At each end of a linear stage's table, a cap lifts 3.5 mm balls out of the rail's groove at x ±20.8, z 20.5 and turns them into return bores at x ±26.8 (z from the stage's underside), round loose half-spools on 2.34 mm journals, 6 mm long, at x ±23.8. The table's end is 60 mm wide from z 17 to 30, with M1.6 threads at x/z ±20.5/26.8 and 2.1 mm locating holes, 2.3 deep, at ±12/27; the rails pass with outer sides at x ±20.5 and tops at z 23.5. Outside, the cap carries a 0.5 mm rubber wiper under a 0.3 mm plate, held by 1.6 mm tapping screws at ±25/27, and the hooks of two 0.6 mm wires running at x/z ±18.65/20.5 and turned up 3 mm at x ±22; 1,000 a year, greased, indoors.

The ball turns, pegs and screw holes all lie along the draw, so a plain two-part tool can form them, and a symmetrical cap serves both ends. A thousand a year justify moulding it. Acetal slides well against steel balls.

The body is 5.7 mm thick. The half-ring channel is 3.9 mm across and 4.95 deep, which leaves 0.75 mm behind it, 0.4 at the wire hooks. Lips of 1.4 mm radius reach into the rail's groove and lift the balls out, while the rest keeps 0.5 mm off the rail. Four core-outs, 4 mm deep, thin the thick top.

Pegs 2 mm thick and 1.8 long locate the cap, and the M1.6 heads sink under the wiper. The outer face is rebated under a rim. Bosses 0.4 mm high under the plate's screws let the 0.5 mm wiper be squeezed by a fifth and no more. Grooves 0.55 mm deep take the wire hooks, which the wiper presses home.

The part in CadQuery (millimetres):

```python
"""End cap. Its inner face lies on z = 0, and y is the height in the stage."""

import cadquery as cq

EDGE = 0.3  # broken edges and lead-ins
CLEAR = {1.6: 1.8, 2: 2.4, 2.5: 2.9, 3: 3.4, 4: 4.5}  # ISO 273 medium clearance holes
ROOT_R = 0.5  # inside corners of the opening over the rails
BALL_X = 20.8
BALL_Z = 20.5
TURN_R, RETURN_D = 3, 3.9  # turn in the caps and return bore
TURN_X = BALL_X + TURN_R
WIRE_X = 18.65
WIRE_HOOK_X = 22
WIRE_HOOK_H = 3
WIRE_BEND = 0.9
GUIDE_PIN_R = 1.2
GUIDE_L = 6
SADDLE_X, ROOF_Z = 21.1, 24
CAP_W, CAP_LOW, CAP_TOP, CAP_T = 59.4, 17.5, 29.7, 5.7
CAP_RIM, CAP_DRAFT = 0.9, 0.6
CAP_SCREWS = [(-20.5, 26.8), (20.5, 26.8)]
CAP_BORE = 3.4
CAP_GRIP = 3
WIPER_SCREWS, WIPER_PILOT = [(-25, 27), (25, 27)], 1.25  # they form their thread in the cap
CAP_PEGS = [(-12, 27), (12, 27)]
PEG_D = 2
PEG_L = 1.8
CAP_CORES, CORE_H, CORE_DEEP = [(-15.7, 3.6), (-5.3, 9.4), (5.3, 9.4), (15.7, 3.6)], 2.5, 4  # middle and length of each core-out
SCOOP_R, SCOOP_FROM = 1.4, 2.8  # lip that lifts the balls out of the rail
HOOK_W, HOOK_DEEP = 0.7, 0.55  # groove for the wire's hook, which the wiper presses home
KEEPER_T = 0.3
BOSS_W = 3.4
BOSS_H = 0.4


def slab(x0, y0, z0, x1, y1, z1):
    """A box between two corners."""
    return cq.Workplane(origin=(x0, y0, z0)).box(x1 - x0, y1 - y0, z1 - z0, centered=False)


def ball_turns():
    """The two pockets in a cap's inner face: half a ring for the balls, open to the face, and the seat of the return guide."""
    guide_h = GUIDE_L / 2 + 0.1
    bore_r = RETURN_D / 2
    return (
        cq.Workplane()
        .moveTo(TURN_X, BALL_Z - guide_h)
        .lineTo(TURN_X + GUIDE_PIN_R, BALL_Z - guide_h)
        .lineTo(TURN_X + GUIDE_PIN_R, BALL_Z - bore_r)
        .lineTo(TURN_X + TURN_R, BALL_Z - bore_r)
        .threePointArc((TURN_X + TURN_R + bore_r, BALL_Z), (TURN_X + TURN_R, BALL_Z + bore_r))
        .lineTo(TURN_X + GUIDE_PIN_R, BALL_Z + bore_r)
        .lineTo(TURN_X + GUIDE_PIN_R, BALL_Z + guide_h)
        .lineTo(TURN_X, BALL_Z + guide_h)
        .close()
        .revolve(180, (TURN_X, 0), (TURN_X, -1))
        .mirror("YZ", union=True)
    )


cap = (
    cq.Workplane()
    .moveTo(-CAP_W / 2, CAP_LOW)
    .lineTo(-SADDLE_X, CAP_LOW)
    .lineTo(-SADDLE_X, ROOF_Z - ROOT_R)
    .tangentArcPoint((ROOT_R, ROOT_R))
    .lineTo(SADDLE_X - ROOT_R, ROOF_Z)
    .tangentArcPoint((ROOT_R, -ROOT_R))
    .lineTo(SADDLE_X, CAP_LOW)
    .lineTo(CAP_W / 2, CAP_LOW)
    .lineTo(CAP_W / 2, CAP_TOP)
    .lineTo(-CAP_W / 2, CAP_TOP)
    .close()
    .extrude(CAP_T + BOSS_H + KEEPER_T, taper=CAP_DRAFT)
)
cap = cap.cut(slab(-CAP_W, 0, CAP_T, CAP_W, CAP_TOP - CAP_RIM, 2 * CAP_T))  # rebate for the wiper and its plate
for x, y in WIPER_SCREWS:
    cap = cap.union(slab(x - BOSS_W / 2, y - BOSS_W / 2, CAP_T, x + BOSS_W / 2, CAP_TOP - CAP_RIM, CAP_T + BOSS_H))

scoops = (
    cq.Workplane(origin=(0, 0, SCOOP_FROM))
    .pushPoints([(-BALL_X, BALL_Z), (BALL_X, BALL_Z)])
    .circle(SCOOP_R)
    .extrude(CAP_T - SCOOP_FROM)
)
cap = cap.union(scoops).cut(ball_turns())

for x, length in CAP_CORES:
    core = cq.Sketch().rect(length, CORE_H).vertices().fillet(0.6)
    cap = cap.cut(
        cq.Workplane(origin=(x, (ROOF_Z + CAP_TOP) / 2, 0)).placeSketch(core).extrude(CORE_DEEP, taper=1)
    )

bend_r = WIRE_BEND - HOOK_W / 2
hooks = (
    cq.Workplane(origin=(0, 0, CAP_T))
    .moveTo(WIRE_X, BALL_Z - HOOK_W / 2)
    .lineTo(WIRE_HOOK_X + HOOK_W / 2, BALL_Z - HOOK_W / 2)
    .lineTo(WIRE_HOOK_X + HOOK_W / 2, BALL_Z + WIRE_HOOK_H + HOOK_W)
    .lineTo(WIRE_HOOK_X - HOOK_W / 2, BALL_Z + WIRE_HOOK_H + HOOK_W)
    .lineTo(WIRE_HOOK_X - HOOK_W / 2, BALL_Z + HOOK_W / 2 + bend_r)
    .tangentArcPoint((-bend_r, -bend_r))
    .lineTo(WIRE_X, BALL_Z + HOOK_W / 2)
    .close()
    .extrude(-HOOK_DEEP)
    .mirror("YZ", union=True)
)
cap = cap.cut(hooks)

for x, y in CAP_PEGS:
    peg = cq.Solid.makeCone(PEG_D / 2 - 0.03, PEG_D / 2, PEG_L, pnt=cq.Vector(x, y, -PEG_L))
    cap = cap.union(cq.Workplane(obj=peg))
cap = cap.faces("<Z").edges().chamfer(EDGE)

cap = (
    cap.copyWorkplane(cq.Workplane(origin=(0, 0, CAP_T)))
    .pushPoints(CAP_SCREWS)
    .cboreHole(CLEAR[1.6], CAP_BORE, CAP_T - CAP_GRIP)
)
cap = (
    cap.copyWorkplane(cq.Workplane(origin=(0, 0, CAP_T + BOSS_H)))
    .pushPoints(WIPER_SCREWS)
    .hole(WIPER_PILOT)
)

result = cap
```
